Six of these close the round iris of a microscope condenser from 22 mm to under 2 mm. They lie in a 46 mm bore, in 2.25 mm of height between a floor and a drive ring, and each turns on a fixed 1.5 mm pin 19.8 mm from the optical axis, one every 60 degrees, with 0.3 mm shims under it to bring it one step above the last; a second 1.5 mm pin, which the leaf carries, runs in a slot of the ring, stands 20.5 mm from the axis and 23.9 degrees past the pivot when the iris is open, and swings the leaf by 29.5 degrees. The leaves rub on each other, mustn't reflect light, and are needed at 12,000 a year.

Open, the leaf's inner edge is an arc of 11 mm radius about the optical axis, which gives the 22 mm. A swing of 29.5 degrees about the pivot shifts the centre of that arc by 2 x 19.8 x sin 14.75° = 10.1 mm. The edge then passes 0.9 mm from the axis, so the iris closes to about 1.8 mm.

The blade is 7 mm wide and spans 143 degrees, so its free half always rests on the leaf below, while its root lies on the shims; only the lowest leaf lies on the floor.

Thickness follows from the height. Six leaves of 0.3 mm take about 1.9 of the 2.25 mm; at 0.4 mm they would need about 2.5. It also equals the shims, so the leaves stay level.

Flat and thin, it is laser-cut from DC01 sheet, tumbled to take off burrs that would scratch the next leaf, and blackened. Both holes are 1.56 mm. The drive pin is welded into its hole, which this low-carbon steel allows.

The part in CadQuery (millimetres):

```python
"""Iris leaf."""

import cadquery as cq
from math import atan2, cos, degrees, dist, radians, sin

LEAF_PIVOT = (19.8, 0)
LEAF_PIN = (18.7, 8.3)


def polar(r, angle):
    return r * cos(radians(angle)), r * sin(radians(angle))


def slot(a, b, width, thickness):
    middle = ((a[0] + b[0]) / 2, (a[1] + b[1]) / 2)
    angle = degrees(atan2(b[1] - a[1], b[0] - a[0]))
    return (
        cq.Workplane("XY")
        .pushPoints([middle])
        .slot2D(dist(a, b) + width, width, angle)
        .extrude(thickness)
    )


sector = (
    cq.Workplane("XY")
    .polyline([(0, 0), polar(50, -8), polar(50, 60), polar(50, 135)])
    .close()
    .extrude(0.3)
)
web = (
    cq.Workplane("XY")
    .polyline([(15, -2), (LEAF_PIVOT[0], -2), (18.7, 10.3), (9, 15.5)])
    .close()
    .extrude(0.3)
)
holes = cq.Workplane("XY").pushPoints([LEAF_PIVOT, LEAF_PIN]).circle(0.78).extrude(0.3)

leaf = (
    cq.Workplane("XY")
    .circle(18)
    .circle(11)
    .extrude(0.3)
    .intersect(sector)
    .union(slot(LEAF_PIVOT, LEAF_PIN, 4.2, 0.3))
    .union(web)
    .cut(holes)
)

result = leaf
```
